We need 200 a year of the bracket that hangs a sprung wheel arm under a robot's base plate. Take the pivot pin's axis as datum.

The plate's underside is 47 mm above it; four M5 screws come down through the plate on 22 mm (fore and aft) × 42 mm. The pin is 9.92 mm thick with 52.6 mm between head and clip, and must not turn. The arm is 28 mm wide, 31 mm over its bush flanges, and reaches 40 mm above the axis as it swings ±6.4°.

Room: a rubber buffer starts 18 mm ahead, a moving beam 22 mm behind. A caster sweeps a 61 mm radius about a point 73 mm ahead and 56 mm inboard.

The tyre, 54 mm outboard of the arm's middle, pushes with 130 N fore and aft. Indoor use, with floor dust.

Both pin bores must line up, or the arm binds. I mill the bracket from one 6061 bar and ream through both cheeks before the slot parts them. Anodising finishes it.

The slot is 32 mm wide, which leaves 1 mm of play over the bush flanges, and it ends 42 mm above the pin, 2 mm over the arm's highest point. A 5 mm web joins the cheeks against the plate. The cheeks are 10 mm thick, so the outside is 52 mm and the pin keeps 0.6 mm of end play.

The offset push loads one cheek with 130 / 2 + 130 × 54 / 42 = 232 N. On 10 × 10 mm of bore that is 2.3 MPa, so aluminium is enough.

The length of 34 mm stays inside the buffer and the beam. M5 threads run 13 mm down into the cheeks. A further M5 thread from below takes a set screw that stops the pin from turning.

The model, in build123d:

```python
"""Clevis. Hangs under the bottom plate; a set screw keeps the pin from turning in it."""

from build123d import *

def both(*values):
    return [side * v for v in values for side in (-1, 1)]


def grid(dx, dy, at=(0, 0)):
    """The corners of a pattern dx by dy about a place; a pair if one size is 0."""
    return sorted({(at[0] + x, at[1] + y) for x in both(dx / 2) for y in both(dy / 2)})


PLATE_Z = 97
PIVOT_Z = 50
PIN_D = 10
CLEVIS_T = 10
CLEVIS_IN = 32
CLEVIS_L = 34
CLEVIS_WEB = 5
CLEVIS_LOW = 13
CLEVIS_TAP = 13
CLEVIS_HALF, CLEVIS_H, CHEEK_MID = CLEVIS_IN / 2 + CLEVIS_T, PLATE_Z - PIVOT_Z, (CLEVIS_IN + CLEVIS_T) / 2
CLEVIS_BOLTS = grid(22, 2 * CHEEK_MID)
ADD = Mode.ADD
CUT = Mode.SUBTRACT


def block(x0, x1, y0, y1, z0, z1, mode=ADD):
    with Locations(((x0 + x1) / 2, (y0 + y1) / 2, (z0 + z1) / 2)):
        Box(abs(x1 - x0), abs(y1 - y0), abs(z1 - z0), mode=mode)


def discs(d, z0, z1, places=((0, 0),), mode=ADD):
    with Locations(*[(x, y, (z0 + z1) / 2) for x, y in places]):
        Cylinder(d / 2, abs(z1 - z0), mode=mode)


def holes(d, z0, z1, places=((0, 0),)):
    discs(d, z0, z1, places, CUT)


def rod(d, start, end, mode=ADD):
    a, b = Vector(start), Vector(end)
    with Locations(Plane((a + b) / 2, z_dir=b - a)):
        Cylinder(d / 2, (b - a).length, mode=mode)


def pad(size, corner, z0, z1, places=((0, 0),), mode=ADD, on=Plane.XY):
    """Rectangles with round corners, or slots if the corner takes the whole width, from z0 to z1 over a plane."""
    with BuildSketch(on.offset(z0)) as outline:
        with Locations(*places):
            if 2 * corner >= min(size):
                SlotOverall(max(size), min(size), rotation=90 * (size[1] > size[0]))
            elif corner:
                RectangleRounded(*size, corner)
            else:
                Rectangle(*size)
    extrude(outline.sketch, z1 - z0, dir=on.z_dir, mode=mode)


with BuildPart() as p:
    pad((CLEVIS_L, 2 * CLEVIS_HALF), 2, -CLEVIS_LOW, CLEVIS_H)
    block(-CLEVIS_L, CLEVIS_L, -CLEVIS_IN / 2, CLEVIS_IN / 2, -CLEVIS_LOW, CLEVIS_H - CLEVIS_WEB, CUT)
    rod(PIN_D, (0, -CLEVIS_HALF, 0), (0, CLEVIS_HALF, 0), CUT)
    chamfer(p.edges().filter_by(GeomType.CIRCLE).sort_by(Axis.Y)[-1], 0.5)
    holes(5, CLEVIS_H - CLEVIS_TAP, CLEVIS_H, CLEVIS_BOLTS)
    holes(5, -CLEVIS_LOW, 0, [(0, CHEEK_MID)])

result = p.part
```
